- Encloses a flat electric heater of 200 W and passes its heat to a stainless oven wall.
- Contents: a stack 400 mm long, 95 mm wide and 3.0 mm thick, including the loose metal lid on top. The sheath must hold it together as a unit.
- The wall carries four M6 studs, 224 mm apart along the heater and 65 mm across, centred on it. Their feet are 7.5 mm wide and 1 mm high.
- Two clamping bars, 400 mm long and 20 mm wide, with 7 mm holes for the studs, press on the lid along both rows of studs, with 270 N at each stud.
- The narrowest bay on the wall is 118 mm wide.
- The sheath reaches 300 °C, the wall 250 °C. Wall and sheath grow differently.
- 7,500 a year.

The sole must spread heat evenly and lie close to the wall, so I use aluminium. Grade 3003-H14 at 0.8 mm folds round the 3 mm stack without cracking.

The sheet is laser-cut, then hemmed along both long sides over the lid. That makes a sleeve 100 mm wide, inside the 118 mm bay, with no rivets or screws. Its ends stay open.

The hems reach in 5 mm, to 45 mm from the centreline, and lap the lid by 2.5 mm on each side. The clamping bars end at 42.5 mm, so they press on the lid and not on the hems, and the force passes through the stack to the sole.

The gap of 2.5 mm between bar and hem allows for play. The sheath can sit 0.75 mm off centre on the stud feet, and the bars 0.5 mm the other way on their studs, 1.25 mm in all. If they sit askew, it is worse at their ends, which are 200 mm from the middle where the studs are 112 mm: 1.25 × 200/112 = 2.2 mm. Hems of 7 mm would leave a gap of only 0.5 mm, and hems of 6 mm 1.5 mm, so a bar could catch on them.

Aluminium grows about 23×10⁻⁶ per K, stainless 17×10⁻⁶. Over 224 mm the sheath grows 1.44 mm in 280 K and the cooler wall 0.88 mm in 230 K, so they differ by about 0.6 mm. Holes of 9 mm round the 7.5 mm stud feet leave 0.75 mm on every side, so the sole can slide.

The part in build123d (millimetres):

```python
"""Heater sheath. Its sole lies on the wall at z = 0; the hems are pressed down on the lid."""

from build123d import *

HEATER_L, HEATER_W, SHEATH_T, SHEATH_HEM = 400, 100, 0.8, 5
MICA_T = 0.5
FORMER_T = 1
RIBBON_T = 0.1
FORMER_Z = SHEATH_T + MICA_T + RIBBON_T
LID_Z = FORMER_Z + FORMER_T + RIBBON_T + MICA_T
HEATER_T = LID_Z + SHEATH_T
STUD_ALONG = 112
STUD_ACROSS = 32.5
STUD_HOLE = 9
UP = (Align.CENTER, Align.CENTER, Align.MIN)


def bores(diameter, points, span, plane=Plane.XY, mode=Mode.SUBTRACT):
    """Round holes, or bosses, at points of a plane, between two heights over it."""
    with Locations(*[plane.location * Pos(u, v, min(span)) for u, v in points]):
        Cylinder(diameter / 2, abs(span[1] - span[0]), align=UP, mode=mode)


def grid(width, height, centre=(0, 0)):
    """The four corners of a rectangle."""
    return [(centre[0] + a * width / 2, centre[1] + b * height / 2) for b in (-1, 1) for a in (-1, 1)]


HEATER_HOLES = grid(2 * STUD_ALONG, 2 * STUD_ACROSS)

height = HEATER_T + SHEATH_T
with BuildPart() as part:
    with BuildSketch(Plane.YZ) as section:
        with Locations((0, height / 2)):
            SlotOverall(HEATER_W, height)
            SlotOverall(HEATER_W - 2 * SHEATH_T, height - 2 * SHEATH_T, mode=Mode.SUBTRACT)
        with Locations((0, height)):
            Rectangle(HEATER_W - 2 * SHEATH_HEM, height, mode=Mode.SUBTRACT)
    extrude(section.sketch, amount=HEATER_L / 2, both=True)
    bores(STUD_HOLE, HEATER_HOLES, (0, SHEATH_T))

result = part.part
```
